Three loose 12 mm balls drive a lift-off spit, and they must not come out with it when staff remove it for washing. Design the retainer.

The balls lie in a row across a flat round face, 49 mm in diameter: one at the centre and one 16 mm to each side. Their centres are 1.5 mm below the face. Two M3 threads lie on the line at right angles, also 16 mm from the centre. The spit's socket comes down to 2 mm above the face, with pockets over the screw heads, and its bore is 49.4 mm. The balls must stand up freely into the socket's groove.

The retainer carries no driving load, only the pull of sticky fat as the spit lifts. It is washed in place. Quantity: 150 a year.

Only 2 mm is free above the face, so the retainer is a flat disc of 1.5 mm stainless 304, which leaves 0.5 mm to the socket. Its 48 mm diameter stays inside both the face and the socket's bore.

The ball holes settle whether it works. At the disc's underside, 1.5 mm above its centre, a ball is 2 x √(6² - 1.5²) = 11.62 mm across. A hole of 11.7 mm therefore leaves the ball free, but can't pass its full 12 mm. The ball rises by less than 0.2 mm before it is caught.

Two 3.4 mm holes take the M3 screws. The metal is 4.3 mm wide between ball holes and about 2 mm at the rim, enough for a part that only retains. Laser cutting makes the whole outline in one step.

The part in CadQuery (millimetres):

```python
"""Ball cap. The round face that it lies on is at z = 204.5, centred on x = y = 0, and the balls lie along x."""

import cadquery as cq

THIN = 1.5
COUPLING_TOP = 204.5
BALL_R = 16
CLEARANCE = {3: 3.4, 4: 4.5, 5: 5.5, 6: 6.6, 8: 9}

BALLS, CAP_SCREWS = [(x, 0) for x in (-BALL_R, 0, BALL_R)], [(0, y) for y in (-BALL_R, BALL_R)]

result = (
    cq.Workplane("XY", origin=(0, 0, COUPLING_TOP))
    .circle(48 / 2)
    .pushPoints(BALLS)
    .circle(11.7 / 2)
    .pushPoints(CAP_SCREWS)
    .circle(CLEARANCE[3] / 2)
    .extrude(THIN)
)
```
